In a robot mower this carrier holds the blade motor and slides up and down to set the cut. Its inside is dry, its underside wet (IPX6). 30,000 a year.

Datum: disc axis and blade plane; x forward, z up, mm.

- Motor: 50 × 54, face down at z = 23.3 on a 1 mm gasket squeezed to 0.8; four M4 on a 36 circle at 45°; lip seal 8 × 16 × 3 round its shaft, from z = 18.9 up.
- Guide rods: 8 across, at x = -64, y = ±20. The left one is held on all sides; the right one has 0.4 of play to either side in y. Four bushes 8 × 10 × 8 with 15 × 1 flanges, whose faces at z = 87 and 112 end the travel.
- Lift nut: knurled brass, 12 × 8, at x = -70, y = 0, top at z = 103.
- Magnet: 6 × 5, at x = -64, y = 33.5, z = 104 to 109.
- The arm slides past the lift motor, 28 across at x = -91.2, y = -21.2; a leg of the lift bridge, up to 14.4 across at x = -74, y = -38; and the height sensor's board, whose face is at y = 41.5.
- Guard: top at z = 17.9, four 2.9 screws on a 61.6 circle at 0°; it clamps a rubber bellows flange 1.6 thick. The bellows leaves 77 free round the cup.
- Load: 90 N sideways on the guard at z = -8.

The sideways blow decides the shape. It acts 100 mm below the lower bushes, whose centres are 15 mm from the upper ones. The right rod gives way sideways, so the left rod's upper bush alone carries 90 × 100 / 15 = 600 N and its lower one 690 N. Under the arm, 8 mm above the lower bush's centre, this bends the left boss (section modulus 296 mm³) to 690 × 8 / 296 = 19 MPa, which PA6-GF30 bears easily. Four webs 3 mm thick, two at each boss, lead into the cup, whose wall rises to z = 118 on that side to meet them. The left two take most of this blow: its twist at the arm, 90 × 110 = 9900 N mm, pushes one up and the other down, on average 12 mm apart, with up to 9900 / 12 = 825 N. That loads them harder than the boss, so a sideways pull of 90 N on the guard, with moist first mouldings, must still show that they hold.

PA6-GF30 is stiff enough for this, and injection moulding makes cup, arm and bosses in one piece. The core forms the inside. Both guide bores are reamed in one jig, because the rods would bind in bores out of line.

The cup is 72 mm across at its foot, with a wall of about 2.7 mm there. Four ribs centre the motor. In the floor, collars 0.8 mm high limit the gasket's squeeze. Below, collars 1.6 mm high do the same for the bellows, and a round bead bites 0.4 mm into its flange. The lip seal is pressed in from below against a shoulder. The brass nut is pressed in hot.

CAD program (CadQuery, mm):

```python
"""Motor cup."""

import math
import cadquery as cq

DISC_X = -126
WALL = 3
COVE = WALL / 2
ROOT = 1
PRESS = 0.08
SEAL_PRESS = 0.2
GLUE = 0.1
BIG, SMALL = 3.9, 2.9  # thread-forming screws
PILOT = {BIG: 3.1, SMALL: 2.3}
LIP_SEAL = (8, 16, 3)
GUARD_Z = 15.4
GUARD_T = 2.5
GUARD_PCD = 61.6
GUARD_COLLAR = 5.4
BOOT_GAP = 1.6
CUP_Z = GUARD_Z + GUARD_T + BOOT_GAP
CUP_R, ARM_Z, WEB_Z, GUIDE_Z = 36, 100, 118, (87, 112)
CUP_SEAL_Z = CUP_Z - 0.6
CUT_MOTOR, CUT_MOTOR_PCD, MOTOR_GASKET = (50, 54), 36, (1, 0.8)  # the gasket free and squeezed
CUT_MOTOR_Z = CUP_Z + WALL + MOTOR_GASKET[1]
ROD_X = -190
ROD_Y = 20
BUSH = (8, 10, 8, 15, 1)  # bore, outside, length, flange and its thickness; ISO 3547 sizes, for a seat of 10 H7
LIFT_X = -196
LIFT_D = 8
NUT_SIZE = (12, 8)
HEIGHT_MAGNET_Y, HEIGHT_MAGNET_Z = 33.5, 104
LONG_MAGNET = (6, 5)


def both(spots):
    """Each spot on the left, and its mirror image on the right."""
    return [(x, side * y, *rest) for x, y, *rest in spots for side in (1, -1)]


def circle_of(count, diameter, start=0, about=(0, 0)):
    angles = [math.radians(start + 360 * k / count) for k in range(count)]
    return [(about[0] + diameter / 2 * math.cos(a), about[1] + diameter / 2 * math.sin(a)) for a in angles]


def run(height, draft):
    """How far a drafted wall leans over its height."""
    return abs(height) * math.tan(math.radians(draft))


def peg(d, root, tip, at=(0, 0), draft=1.0):
    """A round boss or core pin along z: d at its tip, thicker toward its root."""
    plane, length = cq.Plane((at[0], at[1], root), (1, 0, 0), (0, 0, tip - root)), abs(tip - root)
    if draft:
        solid = cq.Solid.makeCone(d / 2 + run(length, draft), d / 2, length)
    else:
        solid = cq.Solid.makeCylinder(d / 2, length)
    return solid.moved(cq.Location(plane))


def rod(d, z0, z1, at=(0, 0)):
    return peg(d, z0, z1, at, 0)


def rib(a, b, root, tip, thick=1.8):
    """A drafted rib from the spot a to the spot b."""
    plane = cq.Plane((a[0], a[1], root), (b[0] - a[0], b[1] - a[1], 0), (0, 0, 1))
    return (
        cq.Workplane(plane)
        .rect(math.dist(a[:2], b[:2]), thick, centered=(False, True))
        .extrude(tip - root, taper=0.6)
        .val()
    )


def turned(profile, at=(0, 0)):
    """The solid of revolution of (radius, z) points about z."""
    solid = cq.Workplane("XZ").polyline(profile).close().revolve(360, (0, 0, 0), (0, 1, 0)).val()
    return solid.moved(cq.Location((at[0], at[1], 0)))


def group(*solids):
    """Several solids on one stack, to be joined or cut together."""
    return cq.Workplane().newObject(list(solids))


def inside_corner(solid, edge):
    """Whether the edge is a sharp inside corner of the solid."""
    faces = edge.ancestors(solid, "Face").Faces()
    if len(faces) != 2:
        return False
    middle = edge.positionAt(0.5)
    a, b = [face.normalAt(middle) for face in faces]
    return a.getAngle(b) > math.radians(20) and solid.isInside(middle + (a - b) * 0.01)


def cove(body, radius, where):
    """Rounds the inside corners of the body, of those whose middle lies where asked."""
    solid = body.val()
    return (
        body.edges()
        .filter(lambda e: e.Length() > 1e-3 and where(e.positionAt(0.5)) and inside_corner(solid, e))
        .fillet(radius)
    )


def pilot(size, mouth, floor, at):
    """The cored hole for a thread-forming screw, with its lead-in."""
    way, r = math.copysign(1, floor - mouth), PILOT[size] / 2 + 0.05
    return turned([(0, mouth), (r + 0.5, mouth), (r, mouth + way * 0.8), (r - run(floor - mouth, 0.6), floor), (0, floor)], at)


def seat(d, mouth, floor, at=(0, 0)):
    """The straight bore for a bearing, bush, seal or rod, with its lead-in."""
    way = math.copysign(1, floor - mouth)
    return turned([(0, mouth), (d / 2 + 0.4, mouth), (d / 2, mouth + way * 0.5), (d / 2, floor), (0, floor)], at)


def bush_seats(low, high, at=(0, 0)):
    """A bore reamed H7 for two flanged bushes, with a lead-in at each end."""
    return seat(BUSH[1], low, high, at), seat(BUSH[1], high, low, at)


floor, top = CUP_Z + WALL, ARM_Z + WALL
rods, nut, magnet = both([(ROD_X - DISC_X, ROD_Y)]), (LIFT_X - DISC_X, 0), (ROD_X - DISC_X, HEIGHT_MAGNET_Y)
x, edge = rods[0][0], HEIGHT_MAGNET_Y + 5
arm = [(0, edge), (x - 6, edge), (nut[0] - 4, ROD_Y), (nut[0] - 11, 4), (nut[0] - 11, -4), (nut[0] - 3.5, -ROD_Y - 4), (x - 4, -ROD_Y - 10), (0, -edge)]
low, high, magnet_top = GUIDE_Z[0] + BUSH[4], GUIDE_Z[1] - BUSH[4], HEIGHT_MAGNET_Z + LONG_MAGNET[1]
webs = [((x + 4, side * (ROD_Y + a)), (end, side * b)) for side in (1, -1) for a, end, b in ((3.5, -16, 31), (-3.5, -32, 11))]
above = [(x - 10, high), (x + 10, high), (-CUP_R - 4, WEB_Z), (-10, WEB_Z), (22, top + 2), (CUP_R + 4, top + 2), (CUP_R + 4, WEB_Z + 2), (x - 10, WEB_Z + 2)]
guard_screws, motor_screws = circle_of(4, GUARD_PCD), circle_of(4, CUT_MOTOR_PCD, 45)

arm_plate = cq.Workplane("XY", origin=(0, 0, ARM_Z)).polyline(arm).close().extrude(WALL, taper=3).val()
cup = cq.Workplane(obj=peg(2 * CUP_R, ARM_Z, CUP_Z)).union(group(peg(2 * CUP_R + 8, ARM_Z, top, draft=3), arm_plate))
cup = cup.union(group(
    *(peg(15, ARM_Z, low, at) for at in rods),
    *(peg(17.6, ARM_Z, tip, nut) for tip in (top - NUT_SIZE[1], top + WALL)),
))
# Four webs carry a blow on the guard from the cup's wall, which rises to meet them, into the bosses of the bushes
cup = cup.union(group(
    peg(2 * CUP_R + 3.4, top, WEB_Z + 1),
    *(peg(14.8, top, WEB_Z + 1, at) for at in rods),
    *(rib(a, b, top, WEB_Z + 1, 3) for a, b in webs),
))
cup = cove(cup, COVE, lambda p: abs(p.z - ARM_Z) < 0.01 and math.hypot(p.x, p.y) < CUP_R + 2)
cup = cove(cup, 1.2, lambda p: p.z > top - 0.01 or abs(p.z - ARM_Z) < 0.01)
trim = cq.Workplane("XZ", origin=(0, 2 * CUP_R, 0)).polyline(above).close().extrude(4 * CUP_R).val()
cup = cup.cut(group(trim, peg(2 * (CUP_R - 2.7), WEB_Z + 1, floor)))

# Lugs take the guard's screws, and their ribs centre the motor
lug_start, lug_end = GUARD_PCD / 2 - 3.3, CUP_R + 4
lug = (
    cq.Workplane("XY", origin=((lug_start + lug_end) / 2, 0, floor))
    .placeSketch(cq.Sketch().rect(lug_end - lug_start, 6.6).vertices().fillet(3.2))
    .extrude(10, taper=1)
    .intersect(cq.Workplane(obj=rod(2 * CUP_R - 2, floor, floor + 10)))
    .val()
)
cup = cup.union(group(
    *(lug.moved(cq.Location((0, 0, 0), (0, 0, 1), 90 * k)) for k in range(4)),
    *(rib(a, b, floor, floor + 8, 2.2) for a, b in zip(circle_of(4, CUT_MOTOR[0] + 0.2), guard_screws)),
))
cup = cove(cup, ROOT, lambda p: p.z < floor + 11)
cup = cup.union(group(peg(9, top, magnet_top, magnet)))
cup = cup.cut(group(
    *(hole for at in rods for hole in bush_seats(low, high, at)),
    seat(NUT_SIZE[0] - PRESS, top - NUT_SIZE[1], top, nut),
    rod(LIFT_D + 1.2, top, top + WALL, nut),
    rod(LONG_MAGNET[0] + GLUE, HEIGHT_MAGNET_Z, magnet_top, magnet),
))

# A bead bites a quarter of the way into the boot's flange, which the guard clamps
cup = cup.union(group(
    turned([(CUP_R - 2, CUP_Z), (CUP_R - 1.6, CUP_Z - BOOT_GAP / 4), (CUP_R - 0.8, CUP_Z - BOOT_GAP / 4), (CUP_R - 0.4, CUP_Z)])
))
# Collars limit the squeeze of the motor's gasket and of the boot's flange
cup = cup.union(group(
    *(peg(GUARD_COLLAR, CUP_Z, CUP_Z - BOOT_GAP, at) for at in guard_screws),
    *(peg(7, floor, CUT_MOTOR_Z, at) for at in motor_screws),
))
# The lip seal is pressed in from below, against a shoulder
cup = cup.union(group(
    peg(LIP_SEAL[1] + 5, CUP_Z, CUP_SEAL_Z, draft=10),
    peg(LIP_SEAL[1] + 3, floor, CUT_MOTOR_Z, draft=10),
))
cup = cup.cut(group(
    seat(LIP_SEAL[1] - SEAL_PRESS, CUP_SEAL_Z, CUP_SEAL_Z + LIP_SEAL[2]),
    rod(LIP_SEAL[1] - 3, CUP_SEAL_Z, CUT_MOTOR_Z),
    *(rod(4.5, CUP_Z, CUT_MOTOR_Z, at) for at in motor_screws),
    *(pilot(SMALL, CUP_Z - BOOT_GAP, floor + 8, at) for at in guard_screws),
))

result = cup
```
